A server's 0.64 mm square header pin must find a reliable electrical grip here each time a fan module is dropped in, carrying up to 1 A at 60 °C. The contact slides from behind into a cavity 2.16 x 2.26 mm in section, against a front stop, and the pin runs 1.28 mm above the cavity's floor; a 1.1 mm wide window in that floor reaches from 0.2 to 4.05 mm behind the stop and is there to hold the contact when the pin pushes it back. Its lead has 0.5 mm of strands in 1.2 mm insulation. With four in each module, 800,000 are needed a year.

One strip of 0.2 mm phosphor bronze does everything: it springs, conducts and can be crimped. At this number it comes from a progressive die, with gold over nickel for a joint that is mated live.

The strip is folded into a 12 mm channel with a box 2.1 x 2.2 mm. From the box two fingers reach forward, lean in at 14° and flare out again, so the pin enters easily and is gripped at the bends, about 0.9 mm behind the front. I estimate 0.8 N a finger, to be tested.

A lance 3.5 mm long is sheared from the floor and bent 7° outwards. Its free end points backwards and stands 0.4 mm proud, so it folds in on the way into the cavity and then catches the window's rear edge.

Behind the box, one barrel is rolled into the strands and a second is wrapped round the insulation, which keeps bending away from the crimped wire.

The part in FreeCAD (millimetres):

```python
"""Contact. A channel along X: two barrels for the lead, a box with two fingers that reach forward and grip the server's pin in their bends, and a lance that locks it in the plug. The origin is at the rear end, on the underside; the front, at X = 12, meets the cavity's stop."""

import math
import FreeCAD as App
import Part
from FreeCAD import Vector

STRIP = 0.2
BEND_R = 0.4
CONTACT_W = 2.1
CONTACT_H = 2.2
CONTACT_L = 12
GRIP_X, GRIP_WING, CRIMP_X, CRIMP_WING, CRIMP_W, CRIMP_H = (0, 1.3), 1.6, (1.9, 3.7), 1, 1.2, 0.8  # barrels for the lead's insulation and its strands
CHANNEL_H, BOX_X, FINGER_Z, FINGER_ROOT, FINGER_L, FINGER_ANGLE, FLARE_L, FLARE_ANGLE = 0.7, (4.6, 7.5), 0.9, 7.9, 3.4, 14, 0.7, 30
LANCE_ROOT, LANCE_L, LANCE_W, LANCE_GAP, LANCE_ANGLE = 11.5, 3.5, 0.45, 0.02, 7  # sheared from the flat between the bends, holds about 20 N
LEAD_D = 1.2


def polar(r, angle):
    return Vector(r * math.cos(math.radians(angle)), r * math.sin(math.radians(angle)), 0)


def channel(x, height, width=CONTACT_W, radius=BEND_R):
    """The contact's U section at x."""
    side, outer = width / 2, radius + STRIP
    flat = side - outer
    diagonal = math.sqrt(0.5)

    def line(start, end):
        return Part.makeLine(Vector(x, *start), Vector(x, *end))

    def arc(start, middle, end):
        return Part.Arc(Vector(x, *start), Vector(x, *middle), Vector(x, *end)).toShape()

    # the middles of the bends, outside and inside the channel
    outer_y, outer_z = flat + outer * diagonal, outer - outer * diagonal
    inner_y, inner_z = flat + radius * diagonal, outer - radius * diagonal
    return Part.Wire([
        line((-side, height), (-side, outer)),
        arc((-side, outer), (-outer_y, outer_z), (-flat, 0)),
        line((-flat, 0), (flat, 0)),
        arc((flat, 0), (outer_y, outer_z), (side, outer)),
        line((side, outer), (side, height)),
        line((side, height), (side - STRIP, height)),
        line((side - STRIP, height), (side - STRIP, outer)),
        arc((side - STRIP, outer), (inner_y, inner_z), (flat, STRIP)),
        line((flat, STRIP), (-flat, STRIP)),
        arc((-flat, STRIP), (-inner_y, inner_z), (STRIP - side, outer)),
        line((STRIP - side, outer), (STRIP - side, height)),
        line((STRIP - side, height), (-side, height)),
    ])


crimped = True

root = Vector(FINGER_ROOT, (CONTACT_W - STRIP) / 2, FINGER_Z)
bend = root + polar(FINGER_L, -FINGER_ANGLE)
path = [Vector(BOX_X[1], root.y, FINGER_Z), root, bend, bend + polar(FLARE_L, FLARE_ANGLE)]

# half the strip's thickness, square to the path at its ends and mitred at its corners
root_turn, bend_turn = FINGER_ANGLE / 2, (FINGER_ANGLE + FLARE_ANGLE) / 2
across = [
    polar(STRIP / 2, 90),
    polar(STRIP / 2 / math.cos(math.radians(root_turn)), 90 - root_turn),
    polar(STRIP / 2 / math.cos(math.radians(bend_turn)), 90 + FLARE_ANGLE - bend_turn),
    polar(STRIP / 2, 90 + FLARE_ANGLE),
]
left = [p + a for p, a in zip(path, across)]
right = [p - a for p, a in zip(path, across)]

outline = Part.makePolygon(left + right[::-1] + left[:1])
finger = Part.Face(outline).extrude(Vector(0, 0, CONTACT_H - FINGER_Z))
for corner, radius in (
    (left[1], BEND_R + STRIP),
    (right[1], BEND_R),
    (left[2], BEND_R),
    (right[2], BEND_R + STRIP),
):
    middle = Vector(corner.x, corner.y, (FINGER_Z + CONTACT_H) / 2)
    edge = min(finger.Edges, key=lambda e: e.CenterOfMass.distanceToPoint(middle))
    finger = finger.makeFillet(radius, [edge])

# the box's wall, on top of the channel's
wall = Part.makeBox(
    BOX_X[1] - BOX_X[0], STRIP, CONTACT_H - CHANNEL_H, Vector(BOX_X[0], CONTACT_W / 2 - STRIP, CHANNEL_H)
)

lance_slot = Part.makeBox(
    LANCE_L + LANCE_GAP,
    LANCE_W + 2 * LANCE_GAP,
    2 * STRIP,
    Vector(LANCE_ROOT - LANCE_L - LANCE_GAP, -LANCE_W / 2 - LANCE_GAP, 0),
)
lance = Part.makeBox(LANCE_L, LANCE_W, STRIP, Vector(-LANCE_L, -LANCE_W / 2, 0))
lance.rotate(Vector(0, 0, 0), Vector(0, -1, 0), LANCE_ANGLE)
lance.translate(Vector(LANCE_ROOT + STRIP / 4, 0, 0))

contact = Part.Face(channel(BOX_X[0], CHANNEL_H)).extrude(Vector(CONTACT_L - BOX_X[0], 0, 0))
for part in (wall, finger):
    contact = contact.fuse(part).fuse(part.mirror(Vector(0, 0, 0), Vector(0, 1, 0)))
contact = contact.cut(lance_slot).fuse(lance)

if crimped:
    necks = [channel(x, CRIMP_WING, CRIMP_W, BEND_R / 2) for x in (GRIP_X[1], CRIMP_X[1])]
    neck = Part.Face(necks[0]).extrude(Vector(CRIMP_X[0] - GRIP_X[1], 0, 0))

    # the taper's floor is made of true planes, so that it runs on into its neighbours
    taper_faces = []
    for face in Part.makeLoft([necks[1], channel(BOX_X[0], CHANNEL_H)], True).Faces:
        if face.BoundBox.ZLength < STRIP / 10:
            points = [v.Point for v in face.OuterWire.OrderedVertexes]
            face = Part.Face(Part.makePolygon(points + points[:1]))
        taper_faces.append(face)
    taper_shell = Part.Shell(taper_faces)
    taper_shell.sewShape()
    taper = Part.Solid(taper_shell)

    # rolled into the strands
    crimp_l = CRIMP_X[1] - CRIMP_X[0]
    crimp = Part.makeBox(crimp_l, CRIMP_W, CRIMP_H, Vector(CRIMP_X[0], -CRIMP_W / 2, 0))
    crimp = crimp.makeFillet(
        1.5 * STRIP, [e for e in crimp.Edges if abs(e.tangentAt(e.FirstParameter).x) > 0.9]
    )
    slot_r = (CRIMP_H - 2.3 * STRIP) / 2
    slot_y = (CRIMP_W - 2.5 * STRIP) / 2 - slot_r
    x, z = CRIMP_X[0], CRIMP_H / 2
    slot = Part.Wire([
        Part.makeLine(Vector(x, -slot_y, z - slot_r), Vector(x, slot_y, z - slot_r)),
        Part.Arc(
            Vector(x, slot_y, z - slot_r), Vector(x, slot_y + slot_r, z), Vector(x, slot_y, z + slot_r)
        ).toShape(),
        Part.makeLine(Vector(x, slot_y, z + slot_r), Vector(x, -slot_y, z + slot_r)),
        Part.Arc(
            Vector(x, -slot_y, z + slot_r), Vector(x, -slot_y - slot_r, z), Vector(x, -slot_y, z - slot_r)
        ).toShape(),
    ])
    crimp = crimp.cut(Part.Face(slot).extrude(Vector(crimp_l, 0, 0)))

    # wrapped round the insulation
    grip_l = GRIP_X[1] - GRIP_X[0]
    centre = Vector(GRIP_X[0], 0, LEAD_D / 2 + STRIP)
    grip = Part.makeCylinder(LEAD_D / 2 + STRIP, grip_l, centre, Vector(1, 0, 0)).cut(
        Part.makeCylinder(LEAD_D / 2, grip_l, centre, Vector(1, 0, 0))
    )
    contact = contact.fuse(neck).fuse(taper).fuse(crimp).fuse(grip)
else:
    for (start, end), height in (((0, BOX_X[0]), CHANNEL_H), (GRIP_X, GRIP_WING), (CRIMP_X, CRIMP_WING)):
        contact = contact.fuse(Part.Face(channel(start, height)).extrude(Vector(end - start, 0, 0)))

result = contact.removeSplitter()
Part.show(result)
```
